One side wall of a robot arm's turret, fitted after the rest so that its motor can be screwed on from inside. Datum: shoulder axis, and the turret's middle plane, from which y runs outwards.

- M4 shoulder axle. It clamps a bearing's inner ring at y = 26. A 76 mm pulley turns with its face there.
- NEMA 17 motor, warm, 48 mm below the axle, face at y = 32, shaft inwards.
- Belt idler block, y = 17.25 to 28.25, 6.5 high with bevelled top edges, 4.5 mm above the motor's shaft. It slides in from the rear.
- Turret floor: top 67 mm below the axle, 7 thick. Two M3 screws go down through it at x = ±13, y = 14.
- Front and rear plates at x = ±23.5, screwed at y = 29.25, 9.5 mm above and below the shaft.

A knock on the arm puts 67 N up or down on the axle. Quantity: 200 yearly.

Pulley and motor leave y = 26 to 32. The wall takes 5.5 mm of that and stays 0.5 mm clear of the pulley. A steel sleeve 6 mm long, pressed into a 5.97 mm reamed seat, bridges the gap, so the axle clamps metal and the plastic cannot creep.

Two of the motor's screw heads lie under the turning pulley. All four sit in pockets 2.25 mm deep, with 3.25 mm left beneath. A groove 1.9 mm deep guides the idler block; its roof slopes like the block's edge.

At the foot a 3.5 mm tongue laps into half the floor's thickness and takes both floor screws. If the plates gave no help, 67 N would bend it with 67 x 15.25 / 71 = 14 MPa, across the layers. The front and rear plates share that load, but the joint should be tested.

Printed flat in PETG, outer face down, with five perimeters, because PETG bears the motor's warmth.

CAD program (CadQuery, mm):

```python
"""Near cheek. Apart from the turret, so that a straight driver reaches both motors' screws.

Origin on the shoulder axis, in the turret's middle plane. Outwards is -y here, so the brief's y values turn negative; the rear is +x, and up is +z.
"""

import cadquery as cq

MOTOR_Z, SHOULDER_Z = 121, 169
LEAD = 0.4  # lead-in of bores
SLIDE = 0.3  # play of a printed piece in its printed guide
M3_CLEAR = 3.4
PILOT_22 = 1.9
SLEEVE_D = 6
SLEEVE_SEAT = SLEEVE_D - 0.03  # reamed
IDLER_Z = 4.5
YOKE_HALF = 5.5
YOKE_H = 6.5
YOKE_BEVEL = 1  # of its top edges, which keeps its guide clear of the rear plate's upper screws
MOTOR_SCREWS = [(x, y) for x in (-15.5, 15.5) for y in (-15.5, 15.5)]
MOTOR_PILOT = 22
FLOOR_Z, FLOOR_T, LAP_T = 95, 7, 3.5
WHEEL_SCREWS = [(x, -14) for x in (-13, 13)]
CHEEK_HALF, CHEEK_IN, CHEEK_OUT = 23.5, 26.5, 32
CHEEK_TOP, CHEEK_CREST, CHEEK_KNEE = 15, 7, -2
LAP_FRONT, LAP_Y = 18, 9  # the near cheek's foot, let into the floor
MOTOR_HEAD_SINK = 2.25
WASHER_ROOM = 7.4
PLATE_SCREWS = [(-(CHEEK_IN + CHEEK_OUT) / 2, z) for z in (-9.5, 9.5)]
PULLEY_IN, PULLEY_T = 19.5, 6.5
BELT_Y = PULLEY_IN + PULLEY_T / 2


def side(y):
    """The plane of the linkage at y: its sketches are in x and z, and extrude toward -y."""
    return cq.Workplane("XZ", origin=(0, y, 0))


motor = MOTOR_Z - SHOULDER_Z
foot = FLOOR_Z + FLOOR_T - LAP_T - SHOULDER_Z
motor_screws = [(x, motor + z) for x, z in MOTOR_SCREWS]

# The cheek about the shoulder axis, with a NEMA 17 face
near = (
    side(-CHEEK_IN)
    .polyline([
        (-CHEEK_HALF, foot), (CHEEK_HALF, foot), (CHEEK_HALF, CHEEK_KNEE),
        (CHEEK_CREST, CHEEK_TOP), (-CHEEK_CREST, CHEEK_TOP), (-CHEEK_HALF, CHEEK_KNEE),
    ])
    .close()
    .extrude(CHEEK_OUT - CHEEK_IN)
    .faces("<Y").edges("not <Z").chamfer(0.5)
    .copyWorkplane(side(-CHEEK_OUT))
    .pushPoints([(0, 0)]).cskHole(SLEEVE_SEAT, SLEEVE_SEAT + 2 * LEAD, 90)
    .pushPoints([(0, motor)]).hole(MOTOR_PILOT + SLIDE)
    .pushPoints(motor_screws).hole(M3_CLEAR)
)

# groove in which the idler's yoke slides
wall, low = -(BELT_Y + YOKE_HALF + SLIDE / 2), motor + IDLER_Z - YOKE_H / 2
high = low + YOKE_H + SLIDE - YOKE_BEVEL
near = near.cut(
    cq.Workplane("YZ")
    .polyline([(-CHEEK_IN, low), (wall, low), (wall, high), (-CHEEK_IN, high - wall - CHEEK_IN)])
    .close()
    .extrude(CHEEK_HALF)
)

# Pilots for the plates' screws, in both edges
for way in (-1, 1):
    near = near.cut(
        cq.Workplane("YZ", origin=(way * CHEEK_HALF, 0, 0))
        .pushPoints([(y, motor + z) for y, z in PLATE_SCREWS])
        .circle(PILOT_22 / 2)
        .extrude(-way * 7.2)
    )

# The foot
near = near.union(
    cq.Workplane("XY", origin=(-LAP_FRONT, -CHEEK_IN, foot))
    .box(LAP_FRONT + CHEEK_HALF, CHEEK_IN - LAP_Y, LAP_T, centered=False)
)

# Room for the motor's screw heads and washers
near = near.cut(
    side(-(CHEEK_IN + MOTOR_HEAD_SINK))
    .pushPoints(motor_screws)
    .circle(WASHER_ROOM / 2)
    .extrude(-(MOTOR_HEAD_SINK + 4))
)

near = near.cut(
    cq.Workplane("XY", origin=(0, 0, foot))
    .pushPoints(WHEEL_SCREWS)
    .circle(M3_CLEAR / 2)
    .extrude(LAP_T)
)

result = near
```
